A warehouse robot's floor plate needs an upright rim round each end, from wheel to wheel. Datum: the floor under the robot's centre; y runs to the end in question, z up.
- The floor plate lies at z 25 to 31. Its edge is an arc of radius 453 up to 37 degrees either side, which runs out in short straights, with sides at x ±324 and corners cut at 401 from the centre, 22.5 degrees from the x axis. The corners are rounded to a radius of 25. The rim is joined to it.
- A cover begins at z 76.
- Wheel surrounds of radius 114 stand about the axle at y 0, z 82.5.
- A rubber buffer, 20 high and centred at z 53.5, lies against the rim up to 33 degrees either side. Its four M4 threads are at ±10 and ±28 degrees. Beyond that it curves inside the rim and ends at x 294 to 313, y 272.
- Cover brackets inside have M4 threads at y 155 and 185, z 60, on both sides. No head may stand out there.
- 600 a year.

The rim follows a plate of arcs, flats and clipped corners, and 600 a year don't pay for a press tool. I cut a strip of 3 mm S235, roll the end and bend the corners to an outside radius of 28. It can be welded to the floor plate.

It stands from z 28 to 75. That laps the plate's edge by 3 mm for the weld and stays 1 mm below the cover. The ends are cut to a radius of 114.5 round the wheel surrounds.

The buffer has to pass inside at each corner, so a slot 21 high runs from 32 degrees round to y 256. It leaves strips of 11 above and 15 below. A 1 mm slit through each lower strip lets the two strips bend freely.

The bracket screws are countersunk, so that the sides stay flush. The buffer's screws come from inside, through plain 4.5 mm holes.

The model, in build123d:

```python
"""Band. Half of the band, from wheel to wheel; the safety edge turns in through a slot at each corner. Here the end lies toward -y."""

import math
from build123d import *

LENGTH = 950
SIDES = (1, -1)  # the robot's left (+x), then its right
HALF_W = 327
CORNER_A = 22.5
SHELL_SCREW_Y = 170
SHELL_SCREW_PITCH = 30
BAND_SCREW_Z = 60
FASCIA_GAP = 0.5
BAND_R, BAND_CORNER_D, BAND_ARC, BAND_BEND_R = 456, 404, 37, 28
BAND_T, BAND_Z = 3, (28, 75)
BAND_SLOT_A, BAND_SLOT_Y = 32, 256
BUMPER_Z = 53.5
BUMPER_H = 20
BUMPER_SCREW_A = (-28, -10, 10, 28)
ARCH_R = 90
SURROUND_R = 114
WHEEL_D = 165
AXLE_Z = WHEEL_D / 2
CLEAR = {3: 3.4, 4: 4.5, 5: 5.5, 6: 6.6, 8: 9, 10: 11}
SUNK_HEAD = {4: (8.96, 2.5), 5: (11.2, 3), 6: (13.44, 4), 8: (17.92, 5), 10: (22.4, 6)}
LOW, HIGH = (Align.CENTER, Align.CENTER, Align.MIN), (Align.CENTER, Align.CENTER, Align.MAX)


def sin(degrees):
    return math.sin(math.radians(degrees))


def cos(degrees):
    return math.cos(math.radians(degrees))


def polar(r, degrees):
    return (r * cos(degrees), r * sin(degrees))


def frame(at, z, x=None):
    return Plane(at, x_dir=x, z_dir=z).location


def rod(d, z0, z1, mode=Mode.ADD):
    """A cylinder on the z axis, at the current locations."""
    with Locations((0, 0, z0)):
        Cylinder(d / 2, z1 - z0, align=LOW, mode=mode)


def drilled(d, depth):
    rod(d, -depth, 0, Mode.SUBTRACT)


def countersunk(size, depth):
    """For an ISO 10642 head."""
    head = SUNK_HEAD[size][0] / 2
    Cone(1, head, head - 1, align=HIGH, mode=Mode.SUBTRACT)
    drilled(CLEAR[size], depth)


ARCH = frame((0, 0, AXLE_Z), (1, 0, 0), (0, 1, 0))


def band_plan(inset):
    """The outline of the band round the chassis, so far inside its face."""
    with BuildSketch() as plan:
        Circle(BAND_R - inset)
        with Locations(Rot(0, 0, 0), Rot(0, 0, 180)):  # the arcs run out in short straights
            reach = (BAND_R - inset) / sin(BAND_ARC)
            x, y = polar(BAND_R - inset, 90 - BAND_ARC)
            Polygon((0, 0), (x, -y), (reach, 0), (x, y), align=None)
        Rectangle(2 * (HALF_W - inset), LENGTH, mode=Mode.INTERSECT)
        for side in SIDES:
            Rectangle(2 * (BAND_CORNER_D - inset), 2 * LENGTH, rotation=side * CORNER_A, mode=Mode.INTERSECT)
        fillet(plan.vertices().filter_by(lambda v: math.hypot(v.X, v.Y) > 300 and abs(v.X) > x + 1), BAND_BEND_R - inset)
    return plan.sketch


BAND_SCREWS = [frame((side * HALF_W, -SHELL_SCREW_Y + way * SHELL_SCREW_PITCH / 2, BAND_SCREW_Z), (side, 0, 0)) for side in SIDES for way in SIDES]
BUMPER_SCREWS = [Rot(0, 0, a) * frame((0, BAND_T - BAND_R, BUMPER_Z), (0, 1, 0)) for a in BUMPER_SCREW_A]

with BuildPart() as band:
    with BuildSketch(Plane.XY.offset(BAND_Z[0])):
        add(band_plan(0))
        add(band_plan(BAND_T), mode=Mode.SUBTRACT)
        split(bisect_by=Plane.XZ.offset(ARCH_R))
    extrude(amount=BAND_Z[1] - BAND_Z[0])
    with Locations(ARCH):
        Cylinder(SURROUND_R + FASCIA_GAP, LENGTH, mode=Mode.SUBTRACT)
    with BuildSketch(Plane.XY.offset(BUMPER_Z)):
        near, far = polar(BAND_R - 40, BAND_SLOT_A - 90), polar(BAND_R + 40, BAND_SLOT_A - 90)
        Polygon(near, far, (HALF_W + 40, far[1]), (HALF_W + 40, -BAND_SLOT_Y), (near[0], -BAND_SLOT_Y), align=None)
        mirror(about=Plane.YZ)
    extrude(amount=BUMPER_H / 2 + FASCIA_GAP, both=True, mode=Mode.SUBTRACT)
    with Locations(Rot(0, 0, BAND_ARC) * Pos(0, -BAND_R, BUMPER_Z), Pos(-HALF_W, -BAND_SLOT_Y - 0.5, BUMPER_Z) * Rot(0, 0, 90)):
        Box(1, 4 * BAND_T, BUMPER_Z, align=HIGH, mode=Mode.SUBTRACT)  # relief slits, so that the strips bend freely
    with Locations(*BAND_SCREWS):
        countersunk(4, BAND_T)
    with Locations(*BUMPER_SCREWS):
        rod(CLEAR[4], -2 * BAND_T, 1, Mode.SUBTRACT)

result = band.part
```
